Cooling air for a small petrol engine must go between the cylinder's fins, not round them. Please design the seal for one side; the same piece, turned over, serves the other.

Take the cylinder's upright axis and the underside of the lowest fin as datum. The fins are 45 mm across and their stack is 33 mm high. A sheet-metal baffle, 0.3 mm thick, stands across the air stream. Its rear face is 19 mm ahead of the axis, and its upright edge 34.5 mm to the side. The seal is held behind it by two 2 mm rivets, 4 mm outboard of that edge, 10 and 26 mm up. You may use the height from the lowest fin's underside to 6 mm above the stack.

The engine stands on rubber and swings up to 8 mm any way. The cylinder reaches 180 °C. On one side the silencer, at 250 °C, lies behind the baffle and swings with the engine. It is 30 mm across, tapering to 22 mm at its front end, which is 15 mm ahead of the cylinder's axis; its own axis runs fore and aft, 46 mm to the side and 11 mm below the lowest fin's underside. The aircraft's propeller has a pitch of 152 mm and turns at 11000 rpm. Quantity: 120 a year.

Seen from ahead, the gap between the baffle's edge and the fins is 12 mm (17 mm in a straight line) and can change by 8 either way, so the seal has to follow the fins without loading them. Silicone sheet stands the 180 °C and stays soft; 3 mm is thin enough to bend over the fins by hand. The silencer is hotter: it lies about 3 mm from the foot's lower corner, less than the engine's swing, so it can touch the seal. Order heat-stabilised silicone sheet rated for 250 °C, not the ordinary grade.

I cut it flat, as a strip about 41 x 30 mm. The first 8 mm lie on the baffle under the rivets. The rest is bent aft by the fins as it is fitted, by about 69°, and lies along their side. Because it was cut flat, it keeps trying to straighten and so stays on the fins when they swing away. The blade runs 3 mm past the line where it touches.

Flight sets the thickness. The air comes from the fins' side of the blade and pushes it off them. The propeller allows 0.152 m x 11000 / 60 = 28 m/s, which is up to 470 Pa, or 0.47 N on the 33 x 30 mm blade. To lift the 3 mm sheet takes a spread load of about 8 x 3 N/mm² x 67.5 mm⁴ x 29 mm / (37 mm)³ = 0.9 N, or 0.7 N with the fins swung away, so it holds. It still presses on them with only about 0.4 N. A 1.5 mm sheet is an eighth as stiff: 0.12 N would lift it, and that is reached at about 14 m/s.

The sum needs the 3 N/mm², so order the sheet at 60 Shore A. At 40 Shore A it is little more than half as stiff, and would lift when the fins swing away. I have asked the baffle's designer for rivets with a grip of 3.3 mm here, for 3 mm of silicone and 0.3 mm of baffle.

At 30 mm high it covers nearly the whole stack. Two 2.1 mm holes, 16 mm apart, take the rivets. A laser cuts it from sheet, so it needs no mould.

CAD program (build123d, mm):

```python
"""Side seal, drawn bent as it lies on the fins; it is cut flat. x runs outboard, y aft, z up.
The origin is on the baffle's rear face at its upright edge, midway between the rivets: 18 mm above the lowest fin's underside."""

import math
from build123d import *

FIT = 0.1  # play of a rivet in its hole, on the diameter
LOW = (Align.CENTER, Align.CENTER, Align.MIN)
SEAM_Z = 310
POD_END = 320
COWL_SCREWS = ((92, 28), (0, 103))
CRANK_Z = 347
BUFFER = 15
MOUNT = 2.5
BORE_Y = 24
FIN_D = 45
FIN_Z, FIN_PITCH, FIN_COUNT, FIN = 42, 4, 9, 1.4  # the cylinder's fins, from the crankshaft
BAFFLE_Y = 342
BAFFLE = 0.3
FIN_GAP = 12
SEAL, SEAL_FOOT, SEAL_BEND, SEAL_PRESS, RIVET_D = 3, 8, 2, 0.3, 2  # silicone seals close that gap; the air would push a 1.5 mm sheet off the fins
ENGINE_Y = POD_END + BUFFER + MOUNT
CRANK = CRANK_Z - SEAM_Z


def rod(d, start, end, mode=Mode.ADD):
    """A cylinder from one point to another."""
    way = Vector(end) - Vector(start)
    with Locations(Plane(start, z_dir=way).location):
        return Cylinder(d / 2, way.length, align=LOW, mode=mode)


GATE, CYLINDER_Y, BAFFLE_BACK = FIN_D / 2 + FIN_GAP, ENGINE_Y + BORE_Y, BAFFLE_Y + BAFFLE
FINS_Z = (CRANK + FIN_Z, CRANK + FIN_Z + (FIN_COUNT - 1) * FIN_PITCH + FIN)
SEAL_Z = COWL_SCREWS[1][1] - 6
SEAL_RIVETS = (-8, 8)

centre = Vector(0, SEAL + SEAL_BEND)
to_axis, reach = Vector(-GATE, CYLINDER_Y - BAFFLE_BACK) - centre, FIN_D / 2 - SEAL_PRESS + SEAL + SEAL_BEND
turn = math.degrees(math.asin(reach / to_axis.length) + math.atan2(to_axis.Y, -to_axis.X))
blade, high = math.sqrt(to_axis.length**2 - reach**2) + 3, math.floor(2 * (FINS_Z[1] - SEAL_Z))
with BuildPart() as seal:
    with BuildSketch():
        with BuildLine():
            foot = Line((SEAL_FOOT, SEAL / 2), (0, SEAL / 2))
            bend = JernArc(foot @ 1, foot % 1, SEAL_BEND + SEAL / 2, -turn)
            Line(bend @ 1, bend @ 1 + (bend % 1) * blade)
        trace(line_width=SEAL)
    extrude(amount=high / 2, both=True)
    for z in SEAL_RIVETS:
        rod(RIVET_D + FIT, (SEAL_FOOT / 2, 0, z), (SEAL_FOOT / 2, SEAL, z), Mode.SUBTRACT)

result = seal.part
```
